A frame between a motor's housing and its power connector box. Leads pass through it, and it must seal (IP65) and carry earth current between both neighbours.

- Datum: the middle of the pattern of four M5 screws, 60 mm square, which clamp box and frame to the housing.
- Below: a bare seat, milled over 79 mm along the shaft and 80 mm across; its flat part is 71 mm across, with a groove along each side.
- Above: the box's flat foot, 70 mm square.
- Each joint has a rubber frame, 56.4 mm square outside and 49 inside, 2 mm thick, to be squeezed to 1.55.
- Inside, an earth terminal stands on the seat. It reaches 20 mm behind the datum and 23.5 mm to one side, and is 8 mm high. The box must clear it.
- Surroundings: coolant spray, 45 °C air, warm housing.
- Quantity: 2,000 a year.

Earth current rules out plastic, so the frame is an A380 die casting, milled on both faces to close bare metal on metal.

It is 78 x 74, inside the milled area, and 11 high, which lifts the box 3 mm clear of the earth terminal. The opening is 48 square at the bottom, just past the terminal's 23.5, and narrows slightly upward as draft.

Both faces have a recess, 57 square and 1.55 deep, which sets the rubber's squeeze at 22%. Its corners have a radius of 8. Square corners would run into the 5.5 screw holes; rounded ones leave 2.7 of metal, so the screws stay outside the seal.

Solid edges would be thick and cool slowly in the die. Four pockets from below, each 48 long, leave a roof and outer walls of 3 mm. The wall between them and the opening stays 6 to 7 thick, and the corners round the screws are solid, so these still cool more slowly. The pockets also lie outside the seal.

The part in CadQuery (millimetres):

```python
"""Connector pad."""

import cadquery as cq

CLEAR = {3: 3.4, 4: 4.5, 5: 5.5, 8: 9}
DIE_DRAFT = 1.5
GASKET_SQUEEZED = 1.55
BOX_SCREWS = 60
PAD, PAD_OPENING, PAD_REBATE, PAD_REBATE_R = (78, 74, 11), 48, 57, 8


def rounded(width, height, radius):
    return cq.Sketch().rect(width, height).vertices().fillet(radius)


def pad_blank():
    pad = cq.Workplane("XY").placeSketch(rounded(*PAD[:2], 4)).extrude(PAD[2], taper=DIE_DRAFT)
    for z in (0, PAD[2] - GASKET_SQUEEZED):
        rebate = (
            cq.Workplane("XY", origin=(0, 0, z))
            .placeSketch(rounded(PAD_REBATE, PAD_REBATE, PAD_REBATE_R))
            .extrude(GASKET_SQUEEZED)
        )
        pad = pad.cut(rebate)
    return pad


def pad_rooms():
    """The opening for the leads and four pockets that thin the edges"""
    rooms = [
        cq.Workplane("XY", origin=(0, 0, -1))
        .placeSketch(rounded(PAD_OPENING + 0.1, PAD_OPENING + 0.1, 5))
        .extrude(PAD[2] + 2, taper=3)
    ]
    for angle, edge in ((0, PAD[0]), (90, PAD[1]), (180, PAD[0]), (270, PAD[1])):
        inner, outer = PAD_REBATE / 2 + 1.5, edge / 2 - 3
        rooms.append(
            cq.Workplane("XY", origin=((inner + outer) / 2, 0, -1))
            .placeSketch(rounded(outer - inner, PAD_OPENING, 1.5))
            .extrude(PAD[2] - 2, taper=4)
            .faces(">Z")
            .edges()
            .fillet(0.7)
            .rotate((0, 0, 0), (0, 0, 1), angle)
        )
    return rooms


pad = pad_blank()
for room in pad_rooms():
    pad = pad.cut(room)

result = (
    pad.copyWorkplane(cq.Workplane("XY", origin=(0, 0, PAD[2])))
    .rarray(BOX_SCREWS, BOX_SCREWS, 2, 2)
    .hole(CLEAR[5])
)
```
